Front face of a kiosk's main door; 300 a year. Datum: x right, z up from the floor, mm.

- Edge: it ends on the axis of a 25 mm tube behind it, at x 1,324, z 36 and z 1,684, with radii 39 below and 94 above. Free edge x 579; upper corner there radius 54.
- Window: 590 x 480, radius 150, about (952, 834); eight M4 screws 22 outside it, at mid-sides and mid-corners; lead at (1,052, 1,115).
- Screen: 430 x 260 about (1,010, 1,373); M4 at ±225, ±100; lead at (1,110, 1,525).
- Note acceptor: body 86 x 104 about (671, 1,435); M4 at ±30, ±60.
- Card reader about (674, 1,275): M4 at ±28, ±40; lead in the middle.
- Three lit figures about (735, 239), (951, 378), (1,170, 238): M4 at (±50, 20) and (0, -55); lead in the middle.
- Screws come from behind; leads need 10 mm bushes. A tube, a stile and two ribs stiffen it from behind.

The skin has to be flat and carry many holes in true positions, while its stiffness comes from the tube, stile and ribs behind it. So it is one flat blank of 2 mm DC01, 745 x 1,648 mm. The laser cuts outline, openings and holes in one setting. It is powder-coated after welding, so the coat also covers the seams.

There are no folded edges: the skin stops on the tube's axis, and the tube's own curve rounds the door.

Window and screen openings match their units. The note acceptor's is 88 x 106 mm with 3 mm corner radii: 1 mm clear along each side, but only 3 - 2.83 = 0.17 mm at the body's square corners. Some 0.08 mm of powder coat halves that, and the body may jam there. These radii must come down to 1 mm, which leaves 1 mm at the corners too, before coating. All 29 screw holes are 4.5 mm for M4, which lets the trim be shifted a little before it is tightened. Six 10 mm holes take the bushes for the leads.

The narrowest strip is between the note acceptor's opening and the free edge: 627 - 579 = 48 mm. Beside the window 78 and 77 mm remain.

CAD program (build123d, mm):

```python
"""Door skin."""

import math
from build123d import *

CUT = Mode.SUBTRACT
BACK = (0, 1, 0)
CLEAR = {3: 3.4, 4: 4.5, 5: 5.5, 6: 6.6, 8: 9}  # clearance holes; a hole at a screw's own size is tapped


def polar(r, angle, centre=(0, 0)):
    return centre[0] + r * math.cos(math.radians(angle)), centre[1] + r * math.sin(math.radians(angle))


def corners(width, height, centre=(0, 0)):
    return [(centre[0] + i * width / 2, centre[1] + j * height / 2) for i in (-1, 1) for j in (-1, 1)]


def facing(point, way):
    """A place whose +z points that way."""
    return Plane(origin=point, z_dir=way).location


def rounded(points):
    """A polygon; a third number rounds that corner."""
    ends = []
    for before, here, after in zip([points[-1], *points], points, [*points[1:], points[0]]):
        p, r = Vector(*here[:2]), here[2] if len(here) > 2 else 0
        a, b = (Vector(*before[:2]) - p).normalized(), (Vector(*after[:2]) - p).normalized()
        half = math.radians(a.get_angle(b)) / 2
        ends.append((p + a * (r / math.tan(half)), p + (a + b).normalized() * (r / math.sin(half) - r), p + b * (r / math.tan(half))) if r else (p,))
    with BuildSketch() as s:
        with BuildLine():
            for this, following in zip(ends, [*ends[1:], ends[0]]):
                if len(this) == 3:
                    ThreePointArc(*this)
                if (this[-1] - following[0]).length > 1e-6:
                    Line(this[-1], following[0])
        make_face()
    return s.sketch


def oblong(x0, x1, y0, y1, r=0):
    return rounded([(x0, y0, r), (x1, y0, r), (x1, y1, r), (x0, y1, r)])


def pane(shape, grow=0):
    """A round-cornered opening (middle, middle, width, height, radius), grown all round."""
    x, y, w, h, r = shape
    return oblong(x - w / 2 - grow, x + w / 2 + grow, y - h / 2 - grow, y + h / 2 + grow, r + grow)


def along_y(sketch, y0, y1, mode=Mode.ADD):
    """Extrudes a sketch drawn in (x, z)."""
    extrude(Plane.XZ.offset(-y0) * sketch, y1 - y0, dir=BACK, mode=mode)


def rods(d, starts, way, length, mode=Mode.ADD):
    with Locations(*[facing(p, way) for p in starts]):
        Cylinder(d / 2, length, align=(Align.CENTER, Align.CENTER, Align.MIN), mode=mode)


def holes_y(d, points, y0, y1):
    rods(d, [(x, y0, z) for x, z in points], BACK, y1 - y0, CUT)


WIDTH = 1340
BOTTOM = 20
TOP = 1700
T = 2  # cabinet sheet
R_TOP_RIGHT = 110
R_LOW_RIGHT = 55
R_DOOR_CORNER = 54
EDGE = 16
SEAM = 577  # right edge of the fixed front beside the door
DOOR_X = SEAM + 2
WINDOW = (952, 834, 590, 480, 150)
SCREEN = (1010, 1373, 430, 260, 5)
NOTE_SLOT, CARD = (671, 1435), (674, 1275)


def frame_screws(shape, out, sides=True):
    """Screw places on a line that runs round an opening."""
    x, y, w, h, r = shape
    bends = [polar(r + out, 45 + 90 * k, (x + i * (w / 2 - r), y + j * (h / 2 - r))) for k, (i, j) in enumerate(((1, 1), (-1, 1), (-1, -1), (1, -1)))]
    return bends + [(x, y + j * (h / 2 + out)) for j in (-1, 1)] + [(x + i * (w / 2 + out), y) for i in (-1, 1) if sides]


NOTE_W = 86
GROOVE = 10
WIRE_HOLE = 10
WINDOW_SCREWS = frame_screws(WINDOW, 22)
SCREEN_SCREWS = corners(SCREEN[2] + 20, 200, SCREEN[:2])
WINDOW_GROOVE = 36
SCREEN_GROOVE = 17
WINDOW_WIRE = (WINDOW[0] + 100, WINDOW[1] + WINDOW[3] / 2 + WINDOW_GROOVE + GROOVE / 2)
SCREEN_WIRE = (SCREEN[0] + 100, SCREEN[1] + SCREEN[3] / 2 + SCREEN_GROOVE + GROOVE / 2)
NOTE_SCREWS, CARD_SCREWS = corners(60, 120, NOTE_SLOT), corners(56, 80, CARD)
FIGURE_MIDDLES = {"round": (735, 239), "heart": (951, 378), "flower": (1170, 238)}
DOOR_WIRES = [WINDOW_WIRE, SCREEN_WIRE, CARD, *FIGURE_MIDDLES.values()]
FIGURE_HOLES = [(-50, 20), (50, 20), (0, -55)]
FIGURE_SCREWS = [(x + dx, z + dz) for x, z in FIGURE_MIDDLES.values() for dx, dz in FIGURE_HOLES]

low, high, right = BOTTOM + EDGE, TOP - EDGE, WIDTH - EDGE
with BuildPart() as p:
    along_y(rounded([(DOOR_X, high, R_DOOR_CORNER), (DOOR_X, low), (right, low, R_LOW_RIGHT - EDGE), (right, high, R_TOP_RIGHT - EDGE)]), 0, T)
    for way in (WINDOW, SCREEN, (*NOTE_SLOT, NOTE_W + 2, 106, 3)):
        along_y(pane(way), 0, T, CUT)
    holes_y(CLEAR[4], WINDOW_SCREWS + SCREEN_SCREWS + NOTE_SCREWS + CARD_SCREWS + FIGURE_SCREWS, 0, T)
    holes_y(WIRE_HOLE, DOOR_WIRES, 0, T)

result = p.part
```
